A pushrod takes its motion from a ball on this arm, which sits on a micro servo's output shaft. Heights in mm from the foot of the shaft's spline.

- Spline: 20 teeth, Ø2.9 over the tips and 2.55 at the roots, from 0 to 2, with an M1.6 thread in its end.
- Screw: M1.6 × 3, head Ø2.4 × 0.55, not to stand out.
- Ball stud: M1.2 × 0.25, 2.4 long, plain for the first 0.35; shoulder Ø1.6. The ball's centre is 1.2 above the shoulder, and belongs 9 from the shaft's axis at a height of 4.8.
- The shaft's bearing ends 0.15 below the spline's foot.
- Load: 6.7 N sideways at the ball, 60 N mm on the spline.
- Pilots take it off and refit it.
- 100,000 a year, as light as possible.

The ball's height puts the stud's shoulder at 3.6, so that is the horn's top. I mould it in acetal: light, tough, and it forms the spline in the tool.

On the spline, 60 N mm at a radius of 1.36 is 44 N. Shared by 20 flanks, 0.175 high and about 1.7 long between the lead-ins, that is 7.4 MPa. The hub is Ø5, which leaves 1.05 of wall. Above the spline, 0.8 of solid takes the screw's clamp, and a counterbore 0.8 deep hides its head.

The arm is 1.5 thick for the sake of the stud. It leaves 1.15 of thread, which strips at roughly 75 N. The side load pries with 6.7 × 1.2 / 0.8 = 10 N. A thinner arm would lose thread directly.

From the hub it tapers to 3.2 at the tip, which keeps more than 1 mm of acetal all round the stud's thread.

CAD program (FreeCAD, mm):

```python
"""Horn."""

import FreeCAD as App
import Part
from FreeCAD import Vector
from math import acos, atan, cos, hypot, pi, radians, sin, tan

DRAFT, CUP_DRAFT = 0.5, 1
LEAD_IN = 0.3
SPLINE_D, SPLINE_ROOT_D, SPLINE_TEETH, SPLINE_L = 2.9, 2.55, 20, 2
HORN_H = 3.6
HUB_D = 5
HORN_EDGE_R = 0.25
ARM_L, ARM_T, ARM_TIP_W, ARM_TIP_R, STUD_RADIUS = 10.7, 1.5, 3.2, 1.2, 9
COUNTERBORE_D = 2.6
COUNTERBORE_H, HORN_SCREW_HOLE = 0.8, 1.7
STUD_THREAD = 1.2


def lead_in(d, size=LEAD_IN):
    """The cone that chamfers the mouth of a hole that runs up from its mouth."""
    return Part.makeCone(d / 2 + size, d / 2 - size, 2 * size)


def polar(radius, angle):
    return Vector(radius * cos(angle), radius * sin(angle), 0)


def spline_outline():
    step = 2 * pi / SPLINE_TEETH
    tooth = ((SPLINE_ROOT_D, -0.38), (SPLINE_D, -0.12), (SPLINE_D, 0.12), (SPLINE_ROOT_D, 0.38))
    points = [polar(d / 2, (k + share) * step) for k in range(SPLINE_TEETH) for d, share in tooth]
    return Part.Face(Part.makePolygon(points + [points[0]]))


def arm_outline(z, inset=0):
    """The arm's outline at a height: flanks tangent to the hub, and a tip with rounded corners."""
    flank = atan(ARM_TIP_W / 2 / ARM_L) + acos(HUB_D / hypot(2 * ARM_L, ARM_TIP_W))
    hub_r, tip_r = HUB_D / 2 - inset, ARM_TIP_R - inset
    # centre of the upper tip corner's round
    x = ARM_L - ARM_TIP_R
    y = (HUB_D / 2 - ARM_TIP_R - x * cos(flank)) / sin(flank)
    centre = Vector(x, y, 0)
    upper = [centre + polar(tip_r, 0), centre + polar(tip_r, flank / 2), centre + polar(tip_r, flank),
             polar(hub_r, flank)]
    a, b, c, d = [Vector(p.x, p.y, z) for p in upper]
    a2, b2, c2, d2 = [Vector(p.x, -p.y, z) for p in upper]
    curves = [
        Part.LineSegment(d2, c2),
        Part.Arc(c2, b2, a2),
        Part.LineSegment(a2, a),
        Part.Arc(a, b, c),
        Part.LineSegment(c, d),
        Part.Arc(d, Vector(-hub_r, 0, z), d2),
    ]
    return Part.Wire([curve.toShape() for curve in curves])


stud_hole = STUD_THREAD

arm = Part.makeLoft(
    [arm_outline(HORN_H - ARM_T), arm_outline(HORN_H, ARM_T * tan(radians(CUP_DRAFT)))], True, True)
arm = arm.makeFillet(HORN_EDGE_R, [e for e in arm.Edges if e.CenterOfMass.z > HORN_H - 0.01])

hub_h = HORN_H - ARM_T
hub = Part.makeCone(HUB_D / 2 - hub_h * tan(radians(DRAFT)), HUB_D / 2, hub_h)
horn = arm.fuse(hub).removeSplitter()

# a push fit on the output's spline
horn = horn.cut(spline_outline().extrude(Vector(0, 0, SPLINE_L)))
horn = horn.cut(lead_in(SPLINE_ROOT_D))
horn = horn.cut(Part.makeCylinder(HORN_SCREW_HOLE / 2, HORN_H + 1))
horn = horn.cut(Part.makeCylinder(COUNTERBORE_D / 2, COUNTERBORE_H + 1, Vector(0, 0, HORN_H - COUNTERBORE_H)))
horn = horn.cut(Part.makeCylinder(stud_hole / 2, HORN_H + 1, Vector(STUD_RADIUS, 0, 0)))

result = horn.removeSplitter()
Part.show(result)
```
